When the tip of a prosthetic thumb is pulled in, this rod makes the whole thumb follow. Datum: the thumb's flexion axis, z along the thumb, y to its back, thumb open.

One end turns on a 2.5 mm pin at (7.4, 4.2), fixed to the hand. The other turns on a 2.5 mm pin in the tip at (5.6, 59.2); the tip's own axle is at (13, 55). As the thumb flexes by 60°, the tip turns about as far again. Seen from the thumb, the first pin then rises to y = 8.5 in mid stroke, while the second sinks to 4.5.

The motor's housing lies above the rod: from z = 15.5 on, its lower edge is at y = 9.2. A slot there leaves only 0.05 mm beside the rod, so nothing may come above that edge in use. The slots that the rod runs in are 2 mm wide at the hand and 2.2 in the thumb.

A hard pinch pushes the rod endwise with 255 N. Greased. 100 a year.

In mid stroke a straight bar 4.4 mm wide would reach y = 9.6 where the motor's housing begins, and touch it at 9.2. So the rod bows toward the gripping side, by up to 4.2 mm from the line between its pins. That leaves more than 2 mm there.

The bow costs bending: 255 N x 4.2 mm is 1.1 N m. In a section of 4.4 x 1.5 that gives about 220 MPa, and with the direct load about 260. Hard stainless 301 takes this.

The rod is in compression, so I check buckling too. Sideways, as a pinned strut 55 long and 1.5 thick, it holds about 780 N, three times the load. The slots guide it as well.

It is cut by laser from 1.5 mm sheet, which leaves 0.5 mm in the narrower slot. Laser-cut holes are too rough for pivots, so both are reamed to 2.53, for 0.03 play on the pins.

CAD program (build123d, mm):

```python
"""Thumb rod, drawn flat from the thumb's flexion axis: x here is the thumb's y, and y here is its z."""

from build123d import *

LINK_PIN = 2.5
PLAY = 0.03
LINK_T = 1.5
BAR_W = 4.4
TIP_AXIS = (13, 55)
THUMB_ANCHOR, TIP_LEVER = (7.4, 4.2), (-7.4, 4.2)
Z = Vector(0, 0, 1)


def plus(a, b):
    return (a[0] + b[0], a[1] + b[1])


def bar_outline(path):
    """A flat bar of one width along a path with round bends."""
    with BuildSketch() as outline:
        with BuildLine() as centre:
            FilletPolyline(*path, radius=12) if len(path) > 2 else Line(*path)
        SlotArc(centre.wires()[0], BAR_W) if len(path) > 2 else SlotCenterPoint(centre.line @ 0.5, path[-1], BAR_W)
    return outline.sketch


def thumb_rod_path():
    return [THUMB_ANCHOR, (2.5, 23), (2.5, 46), plus(TIP_AXIS, TIP_LEVER)]


path = thumb_rod_path()
thickness = LINK_T
outline = bar_outline

with BuildPart() as part:
    extrude(outline(path), amount=thickness, dir=Z)
    with Locations(path[0], path[-1]):
        Hole((LINK_PIN + PLAY) / 2)

result = part.part
```
